- Job: catch the lower lip of a 35 × 7.5 mm hat rail when a circuit breaker is pushed on, and return by itself after release.
- Depths run rearward from the lip's front face, heights up from the case's underside.
- Lip: 1 mm thick, lower edge at height 27.3 to 27.7.
- Release: a wedge 6 mm wide comes from the front. Its lower face rises rearward at 40.6° and crosses depth 0 at height 3.2. Its 2.8 mm stroke must lower the slider 2.4 mm and free the lip.
- Channel: 11.6 mm wide, depth 0 to 4.8, open behind above height 17.3 and open to the rail above 27.3. Side grooves, 13.4 mm across and 1.8 deep, end at height 24.6.
- A fixed ledge, its top at height 7.5, starts at depth 2.9.
- Nothing may drop below height 0.
- Pushing the handle up with 30 N loads the catch with 30 × 73 / 34 = 64 N.
- 2,000,000 a year, for -25 to 45 °C.

A separate return spring would mean two million more pieces to make and place each year. I mould the spring and slider as one piece in acetal, which flexes and slides well.

The spring is a meander 0.9 mm thick and 2.9 mm wide, standing on the ledge with 0.5 mm of preload. I estimate 0.9 N at rest and 5.4 N drawn, to be tested. A straight strip would then see 5.4 × 3.4 / 0.39 = 47 N/mm², but the bends' inside radius of only 0.55 mm raises this 1.44 times, to 68 at their inner skin. That is just past the yield of about 65, if acetal stayed linear. It softens first, so the strain decides: 68 / 2900 = 2.3%, against about 9% at yield. The bends bear a brief draw; whether the slider still returns fully after being held down for long is to be tested too. The spring's seven gaps of 1.2 mm close by 2.9 / 7 = 0.4 mm at their middle and by twice that, 0.8 mm, at their open ends, which leaves 0.4.

The catch tops out at height 29.1, so it overlaps the lip by at least 1.4 mm. Drawn 2.4 mm, it clears the lip by at least 0.6. Its sloped back starts below the lip's edge, so pushing the breaker on drives the slider down.

The window's sill has the wedge's slope. Wings 13 mm across run in the grooves: they stop the upward travel, and keep the rail's pull from tipping the slider out where the channel is open behind.

The part in CadQuery (millimetres):

```python
"""Rail slider, seen from behind: x runs across, y is the height, z the depth."""

import cadquery as cq

DRAFT = 0.6
RAIL_LOW = 27.3
RAIL_SLOT = 1.2
HOOK = 1.8
SLIDER_HALF, SLIDER_WINDOW, SLIDER_FRONT, SLIDER_MID, SLIDER_BACK, RELEASE = 5.6, 4.2, 0.2, 1.7, 4.6, 2.4
MEANDER_T, MEANDER_HALF, MEANDER_PITCH, MEANDER_LEGS, MEANDER_TOP = 0.9, 3.4, 2.1, 7, 24.2
MEANDER_PRELOAD, ABUTMENT_Z, WING_TOP, WING_HALF = 0.5, 7.5, 24.5, 6.5
BAR_STROKE = 2.8
RAMP_Z = 3.2
RAMP = RELEASE / BAR_STROKE


def strip(points, thickness, width, radius):
    path = cq.Wire.makePolygon(points).fillet(radius + thickness / 2)
    return cq.Workplane("XZ", origin=points[0]).rect(thickness, width).sweep(path)


foot, step, catch = RELEASE + 0.2, ABUTMENT_Z + RELEASE, RAIL_LOW + HOOK
sill = RAMP_Z + RAMP * SLIDER_MID

slider = (
    cq.Workplane("ZY")
    .polyline([(SLIDER_FRONT, foot), (2.6, foot), (2.6, step), (SLIDER_BACK, step), (SLIDER_BACK, 27),
               (SLIDER_MID, catch), (RAIL_SLOT, catch), (RAIL_SLOT, RAIL_LOW), (SLIDER_FRONT, RAIL_LOW)])
    .close()
    .extrude(SLIDER_HALF, both=True)
    .edges(cq.selectors.NearestToPointSelector((0, 27, SLIDER_BACK)))
    .fillet(1)
)

# window; its sill is the ramp that the release bar presses on
window = (
    cq.Workplane("ZY")
    .polyline([(0, RAMP_Z), (SLIDER_MID, sill), (5, sill), (5, 25.6), (0, 25.6)])
    .close()
    .extrude(SLIDER_WINDOW, both=True)
)
slider = slider.cut(window)

pocket = (
    cq.Workplane("XY", origin=(0, (27.2 + 28.5) / 2, SLIDER_BACK))
    .rect(6.6, 28.5 - 27.2)
    .extrude(2.2 - SLIDER_BACK, taper=DRAFT)
)
slider = slider.cut(pocket)

# wings, down past the ramp
wings = (
    cq.Workplane("XY", origin=(0, (foot + WING_TOP) / 2, SLIDER_FRONT))
    .pushPoints([(s * (SLIDER_WINDOW + WING_HALF) / 2, 0) for s in (-1, 1)])
    .rect(WING_HALF - SLIDER_WINDOW, WING_TOP - foot)
    .extrude(SLIDER_MID - SLIDER_FRONT)
)
slider = slider.union(wings)

# meander spring
points = [(0, 26), (0, MEANDER_TOP)]
for leg in range(MEANDER_LEGS):
    points += [((-1) ** leg * MEANDER_HALF, MEANDER_TOP - (leg + k) * MEANDER_PITCH) for k in (0, 1)]
points += [(0, points[-1][1]), (0, ABUTMENT_Z - MEANDER_PRELOAD)]
middle = (SLIDER_MID + SLIDER_BACK) / 2
spring = strip([(x, y, middle) for x, y in points], MEANDER_T, SLIDER_BACK - SLIDER_MID, 0.55)

result = slider.union(spring)
```
